This part swings in the fork of a robot's forearm and holds the drive that turns the tool. Datum: wrist centre; bend axis = y, tool toward −x.

- Fork: 106 mm wide inside, its root 112 mm behind the centre. Swing ±135°.
- Bend output: face y = −42, 76 diameter, eight M5 on 50. The 90 mm case beside it reaches y = −47. A 4 mm dowel stands 5 mm out of the output's face at x = 25, z = 0.
- Bearing stub opposite: 86 flange seated at y = 46, six M4 on 74.
- Tool reducer: face x = −70, pilot 70, twelve M3 on 80.
- Its motor: 60 square, 100 long, face x = −40, pilot 50, M5 on 70. It must come out rearward with its leads, whose plugs are 8 × 10 × 25 mm.
- Leads leave through the stub.
- Tail cap over the motor's end: seat x = 56, 88 wide, 78 high, 12 thick, four M4 at y = ±37, z = ±28.
- Zero setting: 4 mm pin holes, one in the stub's side at x = −38.2, z = 38.2 for the bend axis, one on top of the nose at x = −63 for the tool axis.
- Peak 137 N m about the bend axis.
- Mass here costs payload. 400 a year.

Motor and reducer lie in line on the tool axis, so the body is a hollow drum of radius 62 with a short nose. A356 in sand gives that hollow with little waste and keeps the wrist light.

The body is 101 mm wide, which leaves 2.5 mm to each side of the fork. Its tail ends 56 mm behind the centre and the cap 68 mm, with corners 78 mm from the bend axis, so both swing clear of the root.

The motor slides in from the tail through a 63 mm square room and is screwed to an internal wall at x = −40. A channel 28 mm wide and 11 high over the motor runs along one side, so leads and plugs travel with the motor.

The bend output sits in a 76 mm bore. Eight M5 at a 25 mm radius each carry 137 / 0.025 / 8 = 0.69 kN, below the 1.05 kN of friction at 7 kN preload. A blind slot for the output's dowel fixes the angle only, and the bore does the centring. All seats are milled. The outer faces have 2 to 4.5 mm of stock and the cored seats 3 mm; the seats of the bend output and the stub are cut from the solid, up to 12 and 8 mm deep from the cast sides.

The model, in build123d:

```python
"""Wrist body."""

import math
from functools import cache
from typing import NamedTuple
from build123d import *

ARM = 780
FORE = 840
HAND = 100
DRAFT, STOCK, LEAD, SLIP = 1.5, 3, 0.8, 0.02  # draft of castings, their machining stock, lead-in chamfer, play of a pilot
POINT, JIG_POINT = (0.5 / math.tan(math.radians(angle / 2)) for angle in (140, 118))  # the points of the mill's drills and of the jig's, in diameters
PITCH = {3: 0.5, 4: 0.7, 5: 0.8, 6: 1, 8: 1.25, 10: 1.5, 12: 1.75, 16: 2}
TAP_DRILL = {3: 2.5, 4: 3.3, 5: 4.2, 6: 5, 8: 6.8, 10: 8.5, 12: 10.2}
CLEAR = {3: 3.4, 4: 4.5, 5: 5.5, 6: 6.6, 8: 9, 10: 11, 12: 13.5, 16: 18}
HEAD = {3: 5.5, 4: 7, 5: 8.5, 6: 10, 8: 13, 10: 16, 12: 18, 16: 24}  # ISO 4762
COUNTERSUNK = 2.24  # an ISO 10642 head, in diameters
WAYS = {"+X": (1, 0, 0), "-X": (-1, 0, 0), "+Y": (0, 1, 0), "-Y": (0, -1, 0), "+Z": (0, 0, 1), "-Z": (0, 0, -1)}


def face(way, x=0, y=0, z=0):
    """The plane through a point that looks along one of the axes."""
    return Plane((x, y, z), x_dir=(0, 1, 0) if "X" in way else (1, 0, 0), z_dir=WAYS[way])


def polar(r, angle):
    return r * math.cos(math.radians(angle)), r * math.sin(math.radians(angle))


def circle(pcd, count, start=0):
    return [polar(pcd / 2, start + 360 * k / count) for k in range(count)]


def grid(xs, ys):
    return [(x, y) for x in xs for y in ys]


def rect(x0, x1, y0, y1, r=0):
    return [(x0, y0, r), (x1, y0, r), (x1, y1, r), (x0, y1, r)]


def square(side, r=0, x=0, y=0):
    return rect(x - side / 2, x + side / 2, y - side / 2, y + side / 2, r)


class Holes(NamedTuple):
    """Holes drilled into a face. depth: at full diameter; kind: plain, tapped or reamed; sink: a counterbore's diameter and depth."""
    face: Plane
    points: list
    d: float
    depth: float
    kind: str = "plain"
    through: bool = True
    sink: tuple = ()
    pitch: float = 0  # of a fine thread
    run_on: float = 0  # the tap drill goes so deep, as a grease way
    point: float = POINT
    cone: float = 0  # diameter of a countersink of 90 degrees

    @property
    def core(self):
        return self.d - self.pitch if self.pitch else TAP_DRILL[self.d]

    @property
    def drilled(self):
        return self.run_on or self.depth + 2 * (self.pitch or PITCH[self.d])


class Bolts(NamedTuple):
    """Screws across a joint face, which looks toward their heads; grip: from there to under the heads, or to the top of countersunk ones."""
    face: Plane
    points: list
    m: int
    length: int
    grip: float
    standard: str = "ISO4762"

    def tapped(self, wall=0, on=None):
        return Holes(on or self.face, self.points, self.m, wall or math.ceil(self.length - self.grip + 1.6 * PITCH[self.m]), "tapped", bool(wall))

    def clear(self, sunk=0, on=None):
        holes = Holes((on or self.face).offset(self.grip + sunk), self.points, CLEAR[self.m], self.grip + sunk)
        if self.standard == "ISO10642":
            return holes._replace(cone=COUNTERSUNK * self.m + 2 * sunk)
        return holes._replace(sink=(HEAD[self.m] + 1, sunk) if sunk else ())


class Bore(NamedTuple):
    """A stepped bore in a face: (diameter, depth) from the mouth inward, each step with a lead-in."""
    face: Plane
    steps: list


class Slot(NamedTuple):
    """A milled slot in a face."""
    face: Plane
    outline: list
    depth: float
    through: bool


class Motor(NamedTuple):
    """An AC servo motor with brake and absolute encoder; its flange face is z = 0 and its shaft points up."""
    name: str
    side: int
    pilot: tuple  # diameter, height
    pcd: int
    m: int
    flange: int
    shaft: tuple  # diameter, length, end thread
    key: tuple  # DIN 6885: width, height, length, depth in the shaft, depth in the hub
    stator: int  # lengths behind the flange face
    brake: int
    cap: tuple  # diameter, length
    socket: tuple  # threads for power and encoder, place of the first behind the flange, height of its boss; none if it has flying leads
    grams: int

    def bolts(self, on, length):
        return Bolts(on, circle(self.pcd, 4, 45), self.m, length, self.flange)


class Reducer(NamedTuple):
    """A reducer with its own output bearing; it seats on z = 0 and its output looks up."""
    name: str
    od: int
    flange: tuple  # from z, to z
    back: tuple  # diameter, z of its end
    front: tuple
    out: tuple
    journal: int
    hollow: bool
    rings: int  # O-rings: on its back pilot, and on its output's
    grams: tuple  # case, output, input


M60 = Motor("AC servo motor 60 mm, 400 W, 1.27 N m, to 6000 rpm, 200 V 2.6 A, 24 V brake 1.3 N m, absolute encoder, flying leads", 60, (50, 3), 70, 5, 7, (14, 30, 5), (5, 5, 20, 3, 2.3), 72, 32, (54, 21), (), 1700)
M60S = M60._replace(name="AC servo motor 60 mm short, 200 W, 0.64 N m, to 6000 rpm, 200 V 1.6 A, 24 V brake 1.3 N m, absolute encoder, flying leads", stator=52, brake=28, cap=(54, 20), grams=1200)
R1 = Reducer("cycloidal reducer, hollow, 36.75 to 1, 1176 N m, bore 71", 250, (0, 22), (204, -14), (199, 51), (170, 59), 84, True, 2, (11000, 5800, 1300))
R2 = Reducer("cycloidal reducer, 121 to 1, 1600 N m, with input gear", 238, (0, 28), (202, -36), (202, 52), (170, 62), 30, False, 2, (15000, 7000, 1000))
R4 = Reducer("cycloidal reducer, hollow, 27 to 1, 98 N m, tilting moment 686 N m and 1372 at a stop, bore 34", 147, (0, 11), (115, -32.5), (115, 20), (97, 25), 44, True, 1, (3200, 1100, 300))
R5 = Reducer("strain wave reducer, sealed flat unit size 25 with input shaft, 80 to 1, 63 N m", 115, (-9, 0), (70, -15), (90, 16), (76, 21), 20, False, 0, (950, 470, 80))
R6 = Reducer("strain wave reducer, unit size 20, 50 to 1, 25 N m", 88, (0, 10), (70, -14), (72, 16), (58, 19), 24, False, 1, (570, 240, 90))
BASE_CEILING = 166
DISC_Z = 245
CHEEK_FAR = 52
DISHES = [(0, 190, 138), (ARM, 136, 134)]  # x, diameter, y of the bolt seat
NECK_X = -185
JOINT_X = 562
HUB_WEB = 14
J5_SEAT_Y = -63
WRIST_R, WRIST_HALF, WRIST_ROOM, NOSE_R, NOSE_X, TAIL_X, J6_MOTOR_X = 62, 50.5, 31.5, 46, -70, 56, -40  # room, tail and motor seat
STUB_Y = 46
STUB_D = 86
LEAD_CHANNEL = rect(0, 41, -14, 14, 3)  # pigtails and sockets lie in it, 2.5 clear, as the motor slides in or out
CAP_H = 12
J1_SEAT = face("-Z", z=DISC_Z)
J5_SEAT = face("+Y", y=J5_SEAT_Y)
J6_SEAT, J6_MOTOR = face("-X", NOSE_X), face("+X", J6_MOTOR_X)
OUTPUT_Y = CHEEK_FAR + R2.out[1]  # both outputs meet the upper arm here
HUB_X = FORE + NECK_X - R4.out[1]  # the J4 output's face, seen from the wrist
TOOL_T = HAND + NOSE_X - R6.out[1]
J1_OUT = Bolts(J1_SEAT.offset(R1.out[1]), circle(135, 9), 12, 40, DISC_Z - R1.out[1] - BASE_CEILING)
J2_OUT = Bolts(face("+Y", y=OUTPUT_Y), circle(135, 12), 12, 45, DISHES[0][2] - OUTPUT_Y)
J3_OUT = Bolts(face("+Y", ARM, OUTPUT_Y), circle(95, 12), 10, 35, DISHES[1][2] - OUTPUT_Y)
J4_OUT = Bolts(face("-X", HUB_X), circle(72, 8, 22.5), 6, 25, HUB_WEB)  # driven in the open hub, before the forearm goes on
HUB_BOLTS = Bolts(face("+X", JOINT_X), circle(188, 12, 15), 6, 25, 14)  # J4 turns each to the top, where a ball-ended driver, leaning 15 degrees, passes over the collar
J5_OUT = Bolts(J5_SEAT.offset(R5.out[1]), circle(50, 8, 22.5), 5, 12, 5)
J6_MOTOR_BOLTS = M60S.bolts(J6_MOTOR, 14)
STUB_BOLTS = Bolts(face("+Y", y=STUB_Y), circle(74, 6, 30), 4, 10, 2.5)
CAP_BOLTS = Bolts(face("+X", TAIL_X), grid((-37, 37), (-28, 28)), 4, 14, CAP_H - 4.5)
J6_CASE = Bolts(J6_SEAT, circle(80, 12, 15), 3, 16, R6.flange[1])
J6_OUT = Bolts(J6_SEAT.offset(R6.out[1]), circle(46, 8, 22.5), 4, 12, TOOL_T - 4.5)
DOWELS = {"J1": (J1_OUT, polar(67.5, 20), 8), "J2": (J2_OUT, polar(67.5, 15), 8), "J3": (J3_OUT, polar(30, 15), 8), "J4": (J4_OUT, polar(36, 270), 6), "hub": (HUB_BOLTS, polar(94, 90), 6),
          "J5": (J5_OUT, polar(25, 0), 4), "J6": (J6_OUT, polar(23, 270), 4)}
DOWEL_L, DOWEL_PLAY = {8: 20, 6: 20, 4: 10}, 0.5  # lengths; play toward each end of a slot


def dowel_slot(name, through=0):
    """A link takes its output's dowel in a slot along the radius: the pilot centres it, and the dowel sets only its angle. through: the wall, if the slot is cut from the screws' side."""
    bolts, at, d = DOWELS[name]
    centre, half = bolts.face.from_local_coords(at), d / 2 + SLIP
    mouth = Plane(centre, x_dir=centre - bolts.face.origin, z_dir=bolts.face.z_dir * (1 if through else -1)).offset(through)
    return Slot(mouth, rect(-half - DOWEL_PLAY, half + DOWEL_PLAY, -half, half, half), through or DOWEL_L[d] / 2 + 1, bool(through))


ZEROS = {1: (152, 232, 8), 2: (128, 52, 8), 3: (98, 292, 4), 5: (54, 135, 4)}  # radius, angle in the zero pose, diameter
GAUGE_PIN = 4


def zero_hole(k, on, depth, through=False, angle=0):
    """on: the face, at the joint's axis; angle: how far the link's own coordinates are turned in the zero pose."""
    r, at, d = ZEROS[k]
    u, v = polar(r, at - angle)
    return Holes(on, [(u, v * (on.y_dir.Y if k == 1 else on.y_dir.Z))], d, depth, "reamed", through)


def gauge_hole(x, z, depth, through=False):
    return Holes(face("+Z", x, z=z), [(0, 0)], GAUGE_PIN, depth, "reamed", through, point=JIG_POINT)


def corners(points):
    """For each corner (x, y), (x, y, radius) or (x, y, -chamfer) of an outline: where it starts, its middle if it is an arc, and where it ends."""
    out = []
    for k, (x, y, *size) in enumerate(points):
        at, size = Vector(x, y), size[0] if size else 0
        u, v = ((Vector(*points[j % len(points)][:2]) - at).normalized() for j in (k - 1, k + 1))
        half = math.radians(u.get_angle(v)) / 2
        back = size / math.tan(half) if size > 0 else -size
        out.append((at + u * back, at + (u + v).normalized() * (size / math.sin(half) - size) if size > 0 else None, at + v * back))
    return out


def wire(runs):
    """Joins corners with straight lines."""
    edges = []
    for (start, middle, end), (following, _, _) in zip(runs, runs[1:] + runs[:1]):
        if (end - start).length > 1e-5:
            edges.append(Edge.make_three_point_arc(start, middle, end) if middle else Edge.make_line(start, end))
        if (following - end).length > 1e-5:
            edges.append(Edge.make_line(end, following))
    return Wire(edges)


def outline(points, on=Plane.XY):
    clockwise = sum(a[0] * b[1] - a[1] * b[0] for a, b in zip(points, points[1:] + points[:1])) < 0
    return on * Face(wire(corners(points[::-1] if clockwise else points)))


def prism(points, on, height, draft=0, mode=Mode.ADD):
    extrude(outline(points, on), height, taper=draft, mode=mode)


def turn(profile, on=Plane.XY, mode=Mode.ADD):
    """Revolves an outline of (radius, height) about the plane's normal."""
    revolve(on * outline(profile, Plane.XZ), Axis(on.origin, on.z_dir), mode=mode)


def rod(d, z0, z1, on=Plane.XY, mode=Mode.ADD):
    turn(rect(0, d / 2, z0, z1), on, mode)


def drill(*patterns):
    tools = []
    for h in patterns:
        r, top = h.d / 2, (h.sink[0] if h.sink else h.cone or h.d) / 2
        profile = [(0, 1), (top, 1)] + ([(top, -h.sink[1]), (r, -h.sink[1])] if h.sink else [(top, 0), (r, r - top)] if h.cone else [])
        if h.through:
            profile += [(r, -h.depth - 1), (0, -h.depth - 1)]
        elif h.kind == "tapped":
            profile += [(r, -h.depth), (h.core / 2, -h.depth), (h.core / 2, -h.drilled), (0, -h.drilled - h.point * h.core)]
        elif h.kind == "reamed" and h.point == POINT:
            profile += [(r, -h.depth), (r - 0.1, -h.depth), (r - 0.1, -h.depth - 1), (0, -h.depth - 1 - POINT * (h.d - 0.2))]
        else:
            profile += [(r, -h.depth), (0, -h.depth - h.point * h.d)]
        tool = Solid.revolve(outline(profile, Plane.XZ), 360, Axis.Z)
        tools += [tool.moved(h.face.location * Pos(x, y)) for x, y in h.points]
    add(tools, mode=Mode.SUBTRACT)


def bore(*bores):
    for b in bores:
        profile, top = [(0, STOCK), (b.steps[0][0] / 2 + LEAD, STOCK)], 0
        for d, depth in b.steps:
            profile += [(d / 2 + LEAD, -top), (d / 2, -top - LEAD), (d / 2, -depth)]
            top = depth
        turn(profile + [(0, -top)], b.face, Mode.SUBTRACT)


def mill(*slots):
    for s in slots:
        prism(s.outline, s.face, -s.depth, mode=Mode.SUBTRACT)


def skim(on, d, height=2 * STOCK + 2):
    """Takes the stock off a face, within a circle or an outline."""
    if isinstance(d, list):
        prism(d, on, height, mode=Mode.SUBTRACT)
    else:
        rod(d, 0, height, on, Mode.SUBTRACT)


@cache
def wrist_body_body():
    side, waist = WRIST_HALF + 8, WRIST_R - 3
    with BuildPart() as casting:
        turn([(0, -side), (WRIST_R, -side), (WRIST_R, -36, 3), (waist, -31, 3), (waist, 31, 3), (WRIST_R, 36, 3), (WRIST_R, side), (0, side)], face("+Y"))
        turn([(0, NOSE_X - 8), (NOSE_R, NOSE_X - 8), (NOSE_R, NOSE_X + 12, 30), (NOSE_R + 3, -25), (0, -25)], face("+X"))
        for way in ("+Z", "-Z"):  # seat of the motor's cap
            prism(rect(20, TAIL_X + STOCK + 1, -46, 46, 3), face(way), 40, DRAFT)
        with BuildPart(mode=Mode.PRIVATE) as plan:
            for way in ("+Z", "-Z"):
                prism(rect(NOSE_X - 3.5, TAIL_X + STOCK + 1.5, -WRIST_HALF - 3.5, WRIST_HALF + 3.5), face(way), 70, DRAFT)
        add(plan.part, mode=Mode.INTERSECT)
    return casting.part


@cache
def wrist_body_room():
    with BuildPart() as core:
        turn([(0, -WRIST_ROOM + 2), (WRIST_R - 10, -WRIST_ROOM + 2, 4), (WRIST_R - 10, WRIST_ROOM - 2, 4), (0, WRIST_ROOM - 2)], face("+Y"))
        prism(square(200), face("-X", J6_MOTOR_X + STOCK), 50, mode=Mode.SUBTRACT)
        prism(square(2 * WRIST_ROOM, 6), J6_MOTOR.offset(STOCK), TAIL_X - J6_MOTOR_X + 25)
        turn([(0, NOSE_X - 30), (R6.back[0] / 2 - STOCK, NOSE_X - 30), (R6.back[0] / 2 - STOCK, NOSE_X + 12), (22, NOSE_X + 12), (22, 0), (0, 0)], face("+X"))
        rod(56, 0, WRIST_HALF + 30, face("+Y"))
        prism(LEAD_CHANNEL, face("+X"), TAIL_X + 25 + STOCK)
    return core.part


WRIST_OUT_BORE = Bore(face("-Y", y=-WRIST_HALF), [(R5.front[0] + 2, WRIST_HALF + J5_SEAT_Y + R5.front[1] + 1), (R5.out[0], WRIST_HALF + J5_SEAT_Y + R5.out[1])])
WRIST_STUB_BORE = Bore(face("+Y", y=WRIST_HALF), [(STUB_D, WRIST_HALF - STUB_Y), (62, WRIST_HALF - WRIST_ROOM + 3)])
J6_BORE = Bore(J6_SEAT, [(R6.back[0], 15)])
J6_MOTOR_BORE = Bore(J6_MOTOR, [(M60S.pilot[0], 16)])
J6_MOTOR_SEAT = square(2 * WRIST_ROOM - 1, 10)
J5_OUT_HOLES = J5_OUT.clear(-J5_SEAT_Y - R5.out[1] - WRIST_ROOM - J5_OUT.grip + 2)
WRIST_DOWEL = dowel_slot("J5")
WRIST_ZEROS = [zero_hole(5, WRIST_STUB_BORE.face, 8), gauge_hole(NOSE_X + 7, NOSE_R, 6)]

with BuildPart() as wrist:
    add(wrist_body_body())
    add(wrist_body_room(), mode=Mode.SUBTRACT)
    for on in (WRIST_OUT_BORE.face, WRIST_STUB_BORE.face, J6_SEAT, CAP_BOLTS.face):
        skim(on, square(170))
    skim(J6_MOTOR, J6_MOTOR_SEAT, STOCK + 1)
    bore(WRIST_OUT_BORE, WRIST_STUB_BORE, J6_BORE, J6_MOTOR_BORE)
    drill(J5_OUT_HOLES, STUB_BOLTS.tapped(), J6_CASE.tapped(), J6_MOTOR_BOLTS.tapped(), CAP_BOLTS.tapped(), *WRIST_ZEROS)
    mill(WRIST_DOWEL)

result = wrist.part
```
